- Lower half of a one-way air valve on a solvent bottle cap: supports a rubber disc from below and passes air down, up to 400 mL/min.
- Datum: lower face of the upper half's body, heights upward.
- Upper half: socket Ø9.3 to 4.6 high, then Ø8.9 to its floor at 6.8. In it hangs a seat ring, flat from Ø5.1 to 6.1 at 5.6 and Ø6.6 at its root.
- Disc: Ø6.8 x 0.5, under the seat. Its centre must be pushed up 0.3 past flat. It must stay centred and not tip.
- The halves are joined for good, airtight.
- Below: male Luer lock, cone tip Ø3.95 at -10.2, 6% taper; lock thread Ø8 with Ø7 crests, two starts, lead 5; its collar's top is at -12.4.
- Below -4.7, nut heads leave Ø14.4.
- Turned by hand, 0.1 N·m. Users must see the flow direction.
- 20,000 a year, in solvent vapour.

PP takes the vapour and welds to itself, so the halves are injection moulded and joined by ultrasonics.

A Ø9.2 spigot enters the Ø8.9 part of the socket, and the 0.3 mm overlap melts over 1 mm of length. The last 1.2 mm is Ø8.4: it leaves room for flash, and its end lands on the socket floor. That stop sets the disc's bow.

The spigot's Ø7.2 bore centres the disc. A web across it carries a pip whose tip reaches 5.4. The gap to the seat is 0.2 for a 0.5 disc, hence the 0.3 bow. Two rests at right angles to the web keep the disc from tipping, and air passes on both sides of the web.

The lower end is a female Luer: mouth Ø4.3, 8 deep, with two lugs 7.78 across on a Ø6.4 hub that passes the thread crests.

Eight ribs, about Ø12.7, give grip between the nuts. Their 47° flanks leave a two-part mould. One carries a flow arrow.

CAD program (FreeCAD, mm):

```python
"""Valve outlet, drawn upside down: Z runs downward from the top face of its body, 0.3 below the brief's datum."""

import math
import FreeCAD as App
import Part
from FreeCAD import Vector

DRAFT = math.tan(math.radians(0.6))
LUER_TAPER = 0.06
LUER_MOUTH = 4.3
LUER_DEPTH = 8
LOCK_CREST = 7
LOCK_LEAD = 5
LUG_D, LUG_W, LUG_T = 7.78, 3, 1.2  # Luer lock lugs; thickest, at the thread's crest
LUG_MID = LUG_T - LOCK_LEAD * math.asin(LUG_W / LOCK_CREST) / (2 * math.pi)
FLANK = math.tan(math.radians(30))
BODY_D, BODY_L, SEAM, STEP_D, STEP_L, HUB_D, HALF_L = 11.7, 8.3, 0.3, 9, 1.6, 6.4, 16.3
GRIPS = 8
GRIP_D = 12.5
GRIP_W = 2.4
GRIP_Z = 1.2
GRIP_FLANK = 47  # lets the slanted ribs leave a split mould
ARROW_Z, ARROW_L, ARROW_W, ARROW_DEPTH = 3, 2.8, 1.7, 0.25
SPIGOT_D, SOCKET_L, CHAMBER_D, THROAT_D = 9.2, 6.8, 7.2, 3
STOP_D = 8.4
TRAP_L = 1.2
SEAT_H = 1.2
WEB_T, PIP_H, REST_R = 1, 0.8, 2  # a web and two rests keep the disc from tipping
DISC_T = 0.5
DISC_BOW = 0.3
DISC_Z = SOCKET_L - SEAT_H - DISC_T + DISC_BOW / 2

ORIGIN, Z_AXIS = Vector(0, 0, 0), Vector(0, 0, 1)


def polygon(points):
    """Closed wire through the points."""
    return Part.makePolygon(points + points[:1])


def turned(*corners):
    """Revolves an outline of (diameter, z) or (diameter, z, corner radius) about Z."""
    points = [Vector(c[0] / 2, 0, c[1]) for c in corners]
    edges = []
    last = points[-1]  # the last corner is always sharp
    for i, corner in enumerate(corners):
        p = points[i]
        if len(corner) == 3:
            radius = corner[2]
            before = (points[i - 1] - p).normalize()
            after = (points[i + 1] - p).normalize()
            half = before.getAngle(after) / 2
            start = p + before * (radius / math.tan(half))
            end = p + after * (radius / math.tan(half))
            middle = p + (before + after).normalize() * (radius / math.sin(half) - radius)
            edges.append(Part.LineSegment(last, start).toShape())
            edges.append(Part.Arc(start, middle, end).toShape())
            last = end
        else:
            edges.append(Part.LineSegment(last, p).toShape())
            last = p
    return Part.Face(Part.Wire(edges)).revolve(ORIGIN, Z_AXIS, 360)


def female_luer_lock(shell, mouth, end):
    """Two lugs on Y that lie on the thread's flank, the socket, and the throat below it."""
    flank = [(d / 2, FLANK * (d - LOCK_CREST) / 2 - LUG_MID - LOCK_LEAD / 4) for d in (HUB_D - 1, LUG_D)]
    profile = polygon([Vector(r, 0, z) for r, z in flank] + [Vector(r, 0, z + 2) for r, z in flank[::-1]])
    helix = Part.makeHelix(LOCK_LEAD, LOCK_LEAD / 2, LUG_D / 2)
    thread = Part.Wire(helix).makePipeShell([profile], True, True)
    lug = thread.common(Part.makeBox(LUG_W, 2 * LUG_D, LOCK_LEAD, Vector(-LUG_W / 2, -LUG_D, -LOCK_LEAD)))
    lug = lug.translated(Vector(0, 0, mouth))
    shell = shell.multiFuse([lug, lug.rotated(ORIGIN, Z_AXIS, 180)])
    bottom = mouth - LUER_DEPTH
    return shell.cut(turned((0, mouth), (LUER_MOUTH, mouth), (LUER_MOUTH - LUER_TAPER * LUER_DEPTH, bottom),
                            (THROAT_D, bottom - 0.4), (THROAT_D, end), (0, end)))


def valve_shell(flow):
    """What both halves share: ribbed body, flow arrow (1: toward the Luer) and female Luer lock."""
    step = BODY_L + STEP_L
    outer, inner = GRIP_W / 2, GRIP_W / 2 + math.tan(math.radians(GRIP_FLANK))
    grip = Part.Face(polygon([Vector(GRIP_D / 2 - 1, -inner, 0), Vector(GRIP_D / 2, -outer, 0),
                              Vector(GRIP_D / 2, outer, 0), Vector(GRIP_D / 2 - 1, inner, 0)]))
    grip = grip.extrude(Vector(0, 0, step))
    # the cone's seam is turned away from the rib
    cone = Part.makeCone(GRIP_D / 2 - GRIP_Z, GRIP_D / 2 + step - GRIP_Z, step).rotated(ORIGIN, Z_AXIS, 180)
    grip = grip.common(cone)
    shell = Part.makeCylinder(BODY_D / 2, HALF_L)
    shell = shell.multiFuse([grip.rotated(ORIGIN, Z_AXIS, i * 360 / GRIPS) for i in range(GRIPS)])
    shell = shell.cut(turned((GRIP_D + 1, BODY_L - 0.05), (STEP_D, BODY_L + 0.05), (STEP_D, step - 0.1, 0.3),
                             (HUB_D, step, 0.7), (HUB_D, HALF_L), (GRIP_D + 1, HALF_L)))
    half = [(0.3, -ARROW_L / 2), (0.3, 0.2), (ARROW_W / 2, 0.2)]
    arrow = half + [(0, ARROW_L / 2)] + [(-x, z) for x, z in half[::-1]]
    arrow = Part.Face(polygon([Vector(flow * x, -GRIP_D / 2, ARROW_Z + flow * z) for x, z in arrow]))
    shell = shell.cut(arrow.extrude(Vector(0, ARROW_DEPTH, 0)))
    return female_luer_lock(shell, HALF_L, SOCKET_L).removeSplitter()


def drafted_wall(x1, x2, width, top, bottom):
    """Wall from x1 to x2, centred on Y, that gets thinner from top to bottom."""
    wires = []
    for z in (top, bottom):
        inset = DRAFT * (top - z)
        y = width / 2 - inset
        wires.append(polygon([Vector(x1 + inset, -y, z), Vector(x2 - inset, -y, z),
                              Vector(x2 - inset, y, z), Vector(x1 + inset, y, z)]))
    return Part.makeLoft(wires, True, True)


end, pip = -SEAM - SOCKET_L, -SEAM - DISC_Z - DISC_BOW / 2
outlet = valve_shell(1)
outlet = outlet.fuse(turned((0, 0), (SPIGOT_D, 0), (SPIGOT_D, end + TRAP_L), (STOP_D, end + TRAP_L),
                            (STOP_D, end), (0, end)))
outlet = outlet.cut(turned((0, end), (CHAMBER_D, end),
                           (CHAMBER_D - 2 * DRAFT * (SOCKET_L - end), SOCKET_L, 0.5), (0, SOCKET_L)))
web = drafted_wall(-(WEB_T + 0.3) / 2, (WEB_T + 0.3) / 2, CHAMBER_D + 0.6, SOCKET_L, pip + PIP_H)
rest = drafted_wall(REST_R, CHAMBER_D / 2 + 0.3, WEB_T + 0.1, SOCKET_L, pip + PIP_H)
tip = turned((0, pip), (WEB_T - 0.3, pip), (WEB_T - 0.1, pip + PIP_H), (0, pip + PIP_H))
outlet = outlet.multiFuse([web, rest, rest.rotated(ORIGIN, Z_AXIS, 180), tip])

result = outlet.removeSplitter()
Part.show(result)
```
